Background: a glass code disc must turn with a motor's shaft, square to it and centred better than any bore could centre it. Heights count from the shoulder of the shaft's rear stub.

- Stub: 6 h6, 3.3 mm long, with an M3 thread in its end. A 0.5 mm shim lies on the shoulder.
- Disc: 32 mm wide, 1 mm thick, bore 10 mm. Its underside belongs at z = 5.3. It is shifted by up to 0.15 mm until its track runs true, then glued.
- A circuit board begins at z = 8.5. The M3 pan head is 5.6 mm wide and 2.4 high.
- The hub passes a 14 mm hole between z = −0.5 and 0.7. Light for the track needs everything beyond 11 mm radius.
- Up to 6000 rpm. Peak acceleration puts about 0.02 N m on the disc.
- It must come off again for service. 100,000 a year.

The disc runs only as true as the face under it, so the hub is turned from 6061-T6: first bore and body, then the disc's seat in a collet.

The 6 mm bore centres it on the stub. One M3 screw pulls it down on the shim, and its friction far exceeds the 0.02 N m needed. The bore ends at z = 4, 0.7 mm beyond the stub, so the clamping force always goes through the shim. That leaves 1.3 mm of metal under the head. A pocket of 6.4 mm takes the lower half of the head, which ends 0.8 mm below the board.

A flange 16 mm wide and 1.2 thick supports the glass and stays 3 mm inside the light. The spigot is 9.7 mm in the disc's 10 mm bore, which gives the 0.15 mm of shift. The 11 mm body passes the hole with 1.5 mm all round.

The part in build123d (millimetres):

```python
"""Encoder hub. Z counts from the motor's mounting face: the stub's shoulder, from which the heights above count, lies at Z = 63."""

from build123d import *

LEAD_IN = 0.3
STUB_Z = 63
HUB_D, HUB_BORE, HUB_BORE_END, HUB_FLANGE_D, HUB_FLANGE_T, HUB_SPIGOT_D = 11, 6, 67, 16, 1.2, 9.7  # the spigot leaves room to centre the disc by its track
HUB_SEAT = 68.3
HUB_POCKET = 6.4
HUB_HOLE = 3.4
HUB_END = 69.6
SHIM_T = 0.5
HUB_Z = STUB_Z + SHIM_T
DISC_Z = 68.3


def half_section(*corners):
    """The section of a round piece, from (radius, z) corners; a third number rounds that corner."""
    with BuildSketch(Plane.XZ) as section:
        with BuildLine():
            Polyline(*[c[:2] for c in corners], close=True)
        make_face()
        for c in corners:
            if len(c) == 3:
                fillet(section.vertices().sort_by_distance((c[0], c[1], 0))[0], c[2])
    return section.sketch


def hub_corners():
    """The hub's section: outside from the shim to the rear, then inside back again."""
    c, body, flange, spigot, bore = LEAD_IN, HUB_D / 2, HUB_FLANGE_D / 2, HUB_SPIGOT_D / 2, HUB_BORE / 2
    return [(body, HUB_Z), (body, DISC_Z - HUB_FLANGE_T), (flange, DISC_Z - HUB_FLANGE_T), (flange, DISC_Z), (spigot, DISC_Z), (spigot, HUB_END - c), (spigot - c, HUB_END),
            (HUB_POCKET / 2, HUB_END), (HUB_POCKET / 2, HUB_SEAT), (HUB_HOLE / 2, HUB_SEAT), (HUB_HOLE / 2, HUB_BORE_END), (bore, HUB_BORE_END), (bore, HUB_Z + c), (bore + c, HUB_Z)]


with BuildPart() as hub:
    revolve(half_section(*hub_corners()), Axis.Z)

result = hub.part
```
